A paddy raft of about 16 kg floats on a ring made of two of these, the second turned half round, so 1000 are needed a year. In mm from the raft's middle at its underside, x toward this half's end, the drive unit is lowered through the centre and reaches x 250, with a lead that loops out to about x 300 at y 21, and y ±259 at its end plates, x 226; between these plates it keeps within y ±228. Four-screw feet, 120 x 98 with M5 on 100 x 70, stand at (417, ±243), height 57, with crossed ribs below them, 86 and 56 long, that hang 14 at the middle and rise to 1 at their ends, each under a post that may be knocked with 100 N, 151 above the foot. Joint plates 220 x 72 x 3 cross the seam at y ±370, with M5 at x 40 and 100, 24 to either side, and a later cover needs M5 at (520, ±195). The whole raft may measure 1500 x 1000, draws at most 50 of water among seedlings, is carried by hand, and lies in full sun.

A large, hollow, closed shell suits rotational moulding, and HDPE is tough and, in a stabilised grade, stands the sun. Because the halves are identical, one mould makes both.

Each half is 650 x 900 x 70 mm with 3 mm walls. Its share of 8 kg over about 0.4 m² sinks it some 20 mm. The rim is fully rounded and the corners have 80 mm radii, to slide past seedlings.

A post's knock pulls about 108 N on each of two screws and tries to tilt the foot. An open tie of 80 x 50 mm under each post joins deck to bottom there, and it also drains the foot. It takes in the foot's ribs, whose shallow ends lie in its rounded mouth. Five flutes stiffen the underside.

Pins in the mould form blind holes for 18 self-tapping M5 inserts, so the shell stays tight. Two more holes are drilled through, for a drain plug and for a breather that keeps sun-warmed air from swelling the float.

Two dips in the deck, each with a 128 x 26 mm slot, are hand grips. Between their rounded edges the slots' sides run for 20 mm, and if they stood straight there, the HDPE would shrink tight onto their cores. So these sides have 2° of draft: they widen downward, by 0.7 mm a side, from height 33, where the mould's upper and lower cores meet.

CAD program (CadQuery, mm):

```python
"""Float half."""

import math
import cadquery as cq

SIDES = (1, -1)  # left, right; or front, rear
CORNERS = [(1, 1), (-1, 1), (-1, -1), (1, -1)]
FINE_DRAFT, CHAMFER = 0.6, 0.5
FLOAT_L, FLOAT_W, FLOAT_H, FLOAT_WALL = 1300, 900, 70, 3
RIM_R, CORNER_R, SEAM_R, SEAM_GAP = 33, 80, 40, 1
OPENING = [(SEAM_GAP / 2, 245, SEAM_R), (100, 245, 60), (135, 268, 40), (258, 268, 16), (266, 212, 40), (305, 172, 25)]  # x, y, radius
WELL = [(-20, 298, 0), (275, 298, 30), (345, 320, 30), (492, 320, 25)]  # floor of the sunk deck
WELL_DEPTH, WELL_SLOPE, WELL_EDGE_R = 13, 30, 8
GRIP_X, GRIP_L, GRIP_Y, GRIP_H, GRIP_SLOPE, GRIP_EDGE_R = 242, 196, 356, 46, 28, 15
SLOT_Y, SLOT_L, SLOT_W, SLOT_EDGE_R, SLOT_DRAFT = 389, 128, 26, 13, 2  # narrowest where the upper rounding begins, at which the mould's cores meet
FLUTE_X, FLUTE_L, FLUTE_W, FLUTE_DEPTH, FLUTE_PITCH, FLUTES = 480, 220, 26, 8, 165, 5  # stiffen the bottom
TIE_L, TIE_W, TIE_R, TIE_DRAFT = 80, 50, 15, 3  # an open kiss-off under each post ties the deck to the bottom
FLOAT_PILOT, FLOAT_PILOT_L, DRAIN_D = 6.7, 15.5, 4  # the inserts' cored holes are blind, so that the float stays tight
PLUG_X = 586
PLUG_Y = 385
STUD_X, STUD_Y = 520, 195  # screws for the optional hood
JOINT_Y, JOINT_L, JOINT_W, JOINT_T, JOINT_XS, JOINT_PITCH_Y = 370, 220, 72, 3, (40, 100), 48
JOINT_MARGIN, JOINT_SLOPE, JOINT_EDGE_R = 2, 60, 6  # the plate lies flush in a recess
POST_X = 417
POST_Y = 243
FOOT_PITCH_X = 100
FOOT_PITCH_Y = 70
JOINT_SCREWS = [(x, k * JOINT_PITCH_Y / 2) for x in JOINT_XS for k in SIDES]
FOOT_SCREWS = [(i * FOOT_PITCH_X / 2, k * FOOT_PITCH_Y / 2) for i, k in CORNERS]
FLOAT_INSERTS = [(x, s * JOINT_Y + y, FLOAT_H - JOINT_T) for s in SIDES for x, y in JOINT_SCREWS]
FLOAT_INSERTS += [(POST_X + x, s * POST_Y + y, FLOAT_H - WELL_DEPTH) for s in SIDES for x, y in FOOT_SCREWS]
FLOAT_INSERTS += [(STUD_X, s * STUD_Y, FLOAT_H) for s in SIDES]
FLOAT_VENTS = [(PLUG_X, s * PLUG_Y, FLOAT_H) for s in SIDES]  # these two holes are drilled through: the cap plug breathes, the wing plug drains


def tan(degrees):
    return math.tan(math.radians(degrees))


def rounded_polygon(corners):
    """A closed wire through corners (x, y, radius)."""
    outline = cq.Wire.makePolygon([cq.Vector(x, y, 0) for x, y, _ in corners], close=True)
    for x, y, radius in corners:
        if radius:
            corner = min(outline.Vertices(), key=lambda v: (v.Center() - cq.Vector(x, y, 0)).Length)
            outline = outline.fillet2D(radius, [corner])
    return outline


def rounded_rectangle(length, width, radius):
    return rounded_polygon([(i * length / 2, k * width / 2, radius) for i, k in CORNERS])


def mirrored(corners):
    return corners + [(x, -y, radius) for x, y, radius in corners[::-1]]


def grown(outline, by):
    return outline.offset2D(by)[0] if by else outline


def tapered(outline, z0, z1, draft):
    """The outline carried from z0 to z1, narrowing by the draft."""
    end = outline.offset2D(-abs(z1 - z0) * tan(draft), "intersection")[0]
    wires = [outline.translate(cq.Vector(0, 0, z0)), end.translate(cq.Vector(0, 0, z1))]
    return cq.Workplane(obj=cq.Solid.makeLoft(wires))


def dent(floor, depth, slope, radius, wall):
    """A hollow with sloping sides and a rounded floor on z = 0, enlarged all round by wall."""
    tool = tapered(grown(floor, wall * tan(45 - slope / 2)), -wall, depth + wall + 6, -slope)
    return tool.faces("<Z").edges().fillet(radius + wall)


def insert_pocket(wall):
    """The cored hole for an insert, or with wall the rounded boss that grows round it."""
    r, tip, root, taper = FLOAT_PILOT / 2 + wall, -FLOAT_PILOT_L - wall, wall / 2, FLOAT_PILOT_L * tan(FINE_DRAFT)
    mouth = [(r, -wall, root), (r + wall, -wall, 0), (r + wall, 0, 0)] if wall else [(r, -CHAMFER, 0), (r + CHAMFER, 0, 0)]
    side = [(r - taper, tip, CHAMFER + wall), *mouth]
    profile = rounded_polygon([(0, 0, 0), (0, tip, 0), *side])
    pocket = cq.Workplane("XY").add(profile).toPending().revolve(360, (0, 0, 0), (0, 1, 0))
    return pocket.rotate((0, 0, 0), (1, 0, 0), 90)


def tie_core(wall):
    """The hole through a kiss-off, narrowest at the mould's parting, enlarged all round by wall."""
    waist = rounded_rectangle(TIE_L + 2 * wall, TIE_W + 2 * wall, TIE_R + wall)
    lower, upper = [tapered(waist, FLOAT_H / 2, end, -TIE_DRAFT) for end in (-1, FLOAT_H)]
    return lower.union(upper)


def carve(body, tool, edge_r):
    """Cut the tool from the body and round the edges of the mouth, where their surfaces cross."""
    solid = tool.val()
    ridges = cq.Compound.makeCompound(tool.edges().vals())
    box = solid.BoundingBox()
    near = cq.selectors.BoxSelector((box.xmin, box.ymin, box.zmin), (box.xmax, box.ymax, box.zmax))

    def at_mouth(edge):
        middle = cq.Vertex.makeVertex(*edge.positionAt(0.5).toTuple())
        return middle.distance(solid) < 0.01 < middle.distance(ridges)

    return body.cut(tool).edges(near).filter(at_mouth).fillet(edge_r)


def float_skin(wall=0):
    """The outside of a float half, or with wall the air inside it."""
    plan = rounded_polygon(mirrored([(FLOAT_L / 2, FLOAT_W / 2, CORNER_R), (SEAM_GAP / 2, FLOAT_W / 2, SEAM_R)] + OPENING))
    well = dent(rounded_polygon(mirrored(WELL)), WELL_DEPTH, WELL_SLOPE, 6, wall)
    grip = dent(rounded_rectangle(GRIP_L, GRIP_L, 16), FLOAT_H - GRIP_H, GRIP_SLOPE, 8, wall)
    flute = dent(rounded_rectangle(FLUTE_L, FLUTE_W, 12), FLUTE_DEPTH, 45, 6, wall).rotate((0, 0, 0), (1, 0, 0), 180)
    recess = dent(rounded_rectangle(JOINT_L + 2 * JOINT_MARGIN, JOINT_W + 2 * JOINT_MARGIN, 7), JOINT_T, JOINT_SLOPE, JOINT_EDGE_R, wall)
    tie = tie_core(wall)
    spread = wall + (GRIP_H - SLOT_EDGE_R + 1) * tan(SLOT_DRAFT)  # of the slots' sides at the foot of their cores
    slot = (
        cq.Workplane("XY")
        .add(rounded_rectangle(SLOT_L + 2 * spread, SLOT_W + 2 * spread, 10 + spread))
        .toPending()
        .extrude(FLOAT_H, taper=SLOT_DRAFT)
    )
    skin = (
        cq.Workplane("XY")
        .add(grown(plan, -wall))
        .toPending()
        .extrude(FLOAT_H - 2 * wall)
        .translate((0, 0, wall))
        .edges("not |Z")
        .fillet(RIM_R - wall)
    )
    skin = carve(skin, well.translate((0, 0, FLOAT_H - WELL_DEPTH)), WELL_EDGE_R - wall)
    for side in SIDES:
        skin = carve(skin, grip.translate((GRIP_X, side * (GRIP_Y + GRIP_L / 2), GRIP_H)), GRIP_EDGE_R - wall)
        skin = carve(skin, slot.translate((GRIP_X, side * SLOT_Y, -1)), SLOT_EDGE_R - wall)
        skin = carve(skin, recess.translate((0, side * JOINT_Y, FLOAT_H - JOINT_T)), JOINT_EDGE_R - wall)
        skin = carve(skin, tie.translate((POST_X, side * POST_Y, 0)), WELL_EDGE_R - wall)
    for i in range(FLUTES):
        y = (i - (FLUTES - 1) / 2) * FLUTE_PITCH
        skin = carve(skin, flute.translate((FLUTE_X, y, FLUTE_DEPTH)), WELL_EDGE_R - wall)
    pocket = insert_pocket(wall).val()
    pockets = cq.Workplane("XY").pushPoints(FLOAT_INSERTS + FLOAT_VENTS).eachpoint(lambda loc: pocket.moved(loc))
    return skin.cut(pockets)


outside, air = float_skin(), float_skin(FLOAT_WALL)
drains = (
    cq.Workplane("XY")
    .pushPoints(FLOAT_VENTS)
    .circle(DRAIN_D / 2)
    .extrude(-(FLOAT_PILOT_L + 2 * FLOAT_WALL))
)

result = outside.cut(air).cut(drains)
```
